This gear turns one wheel axle of a small sewer crawler. Measured outward from the face of a 15 × 28 × 7 ball bearing, the axle's seat is 16.03 mm in diameter and runs from 0 to 11, where a collar of 19 begins; a 5 × 5 × 10 key stands 2 mm proud of it. Only the bearing's inner ring, about 19 across, may be touched. One design must serve two places: against an 18-tooth pinion at 39 mm centres and against a 34-tooth gear at 51 mm, both module 1.5, 20°, with teeth from about 1 to 11. It runs in grease in a chamber of 28.3 mm radius, takes up to 21 N m in both directions, and 600 are needed a year.

Both centre distances lead to the same gear: 2 × 39/1.5 − 18 = 34 teeth, and 2 × 51/1.5 − 34 = 34. The tip circle is 54, which leaves 1.3 mm to the chamber wall.

At 21 N m the teeth carry 21/0.0255 = 824 N. Over a face of 10 mm the root stress is only 824/(10 × 1.5 × 0.37) = 148 MPa, but against the small pinion the contact stress is near 1,000 MPa. That rules out soft steel, so I hob 16MnCr5 and case-harden it.

The bore is ground to 16 after hardening and pressed on to the seat with 0.03 mm of interference. A broached keyway, 5 wide and reaching 10.3 from the axis, backs up the press fit. A hub 19 across and 1 mm high bears on the inner ring and keeps the teeth off the outer one. The keyway cuts right through this hub, which only has to carry axial contact.

The part in build123d (millimetres):

```python
"""Axle gear."""

import math
from build123d import *

X, Y, Z = Vector(1, 0, 0), Vector(0, 1, 0), Vector(0, 0, 1)
CUT = Mode.SUBTRACT
BOTH = (1, -1)


def polar(radius, angle):
    return radius * math.cos(math.radians(angle)), radius * math.sin(math.radians(angle))


LEAD_IN = 0.5
DRIVE_MODULE = 1.5
GEAR_TEETH = 34
GEAR_FACE = 10
AXLE_COLLAR_D = 19
GEAR_BORE = 16
KEY_W = 5
KEY_FLOOR = GEAR_BORE / 2 - 3


def outline(corners):
    """A polygon of (u, v) or (u, v, corner radius)."""
    turns = []
    for before, (u, v, *r), after in zip([corners[-1], *corners], corners, [*corners[1:], corners[0]]):
        here = Vector(u, v)
        back, on = ((Vector(*p[:2]) - here).normalized() for p in (before, after))
        half = math.radians(back.get_angle(on)) / 2
        r = r[0] if r else 0
        turns.append((here + back * (r / math.tan(half)), here + (back + on).normalized() * (r / math.sin(half) - r), here + on * (r / math.tan(half))))
    with BuildSketch() as sketch:
        with BuildLine():
            for (start, middle, end), following in zip(turns, [*turns[1:], turns[0]]):
                if (end - start).length > 1e-6:
                    ThreePointArc(start, middle, end)
                if (following[0] - end).length > 1e-6:
                    Line(end, following[0])
        make_face()
    return sketch.sketch


def rounded(u0, u1, v0, v1, r=0, grow=0):
    r = r + grow if r else 0
    return outline([(u0 - grow, v0 - grow, r), (u1 + grow, v0 - grow, r), (u1 + grow, v1 + grow, r), (u0 - grow, v1 + grow, r)])


def disc(centre, d):
    with BuildSketch() as sketch:
        with Locations(centre):
            Circle(d / 2)
    return sketch.sketch


def slab(sketch, way, start, end, mode=Mode.ADD):
    """Extrudes a sketch along X (drawn in y, z), Y (in x, z) or Z."""
    plane = Plane.YZ if way == X else Plane.XZ if way == Y else Plane.XY
    extrude(Pos(way * start) * (plane * sketch), amount=end - start, dir=way, mode=mode)


def turned(profile, mode=Mode.ADD):
    """Revolves (radius, z) corners about Z."""
    revolve(Plane.XZ * outline(profile), Axis.Z, mode=mode)


def stepped(steps, bore=0, edge=LEAD_IN):
    """The profile of a shaft from (diameter, from, to) steps, with both ends chamfered."""
    points = [(d / 2, z) for d, a, b in steps for z in sorted({a, b})]
    (r0, z0), (r1, z1) = points[0], points[-1]
    inside = [(bore / 2 + edge, z1), (bore / 2, z1 - edge), (bore / 2, z0 + edge), (bore / 2 + edge, z0)] if bore else [(0, z1), (0, z0)]
    return [(r0 - edge, z0), (r0, z0 + edge), *points[1:-1], (r1, z1 - edge), (r1 - edge, z1), *inside]


def flank(module, teeth, backlash):
    """(radius, half the tooth's angle) up an involute flank of 20 degrees."""
    pitch = module * teeth / 2
    base, root, tip = pitch * math.cos(math.radians(20)), pitch - 1.25 * module, pitch + module
    involute = lambda r: math.tan(a := math.acos(min(base / r, 1))) - a
    low = max(base, root)
    radii = [root] * (low > root + 0.05) + [low + (tip - low) * f for f in (0, 0.35, 1)]
    return [(r, math.degrees((math.pi * module / 2 - backlash) / (2 * pitch) + involute(pitch) - involute(r))) for r in radii]


def backlash(module):
    return round(0.06 * module + 0.02, 2)


def gear_outline(module, teeth):
    """Spur teeth; the first one lies on x."""
    side = flank(module, teeth, backlash(module))
    with BuildSketch() as sketch:
        with BuildLine():
            for k in range(teeth):
                middle = 360 * k / teeth
                for s in BOTH:
                    points = [polar(r, middle + s * a) for r, a in side]
                    ThreePointArc(*points[-3:])
                    if len(points) > 3:
                        Line(*points[:2])
                (root, wide), (tip, land) = side[0], side[-1]
                ThreePointArc(polar(tip, middle - land), polar(tip, middle), polar(tip, middle + land))
                ThreePointArc(polar(root, middle + wide), polar(root, middle + 180 / teeth), polar(root, middle + 360 / teeth - wide))
        make_face()
    return sketch.sketch


def tip_d(module, teeth):
    return module * (teeth + 2)


def cut_teeth(module, teeth, start, end):
    slab(disc((0, 0), tip_d(module, teeth) + 2) - gear_outline(module, teeth), Z, start, end, CUT)


def axle_gear_profile():
    """The hub bears on the inner ring of the bearing; the keyway runs right through it."""
    return stepped([(AXLE_COLLAR_D, 0, 1), (tip_d(DRIVE_MODULE, GEAR_TEETH), 1, 1 + GEAR_FACE)], GEAR_BORE)


KEYWAY_TO = KEY_FLOOR + KEY_W + 0.3

with BuildPart() as part:
    turned(axle_gear_profile())
    cut_teeth(DRIVE_MODULE, GEAR_TEETH, 1, 1 + GEAR_FACE)
    slab(rounded(0, KEYWAY_TO, -KEY_W / 2, KEY_W / 2), Z, 0, 1 + GEAR_FACE, CUT)

result = part.part
```
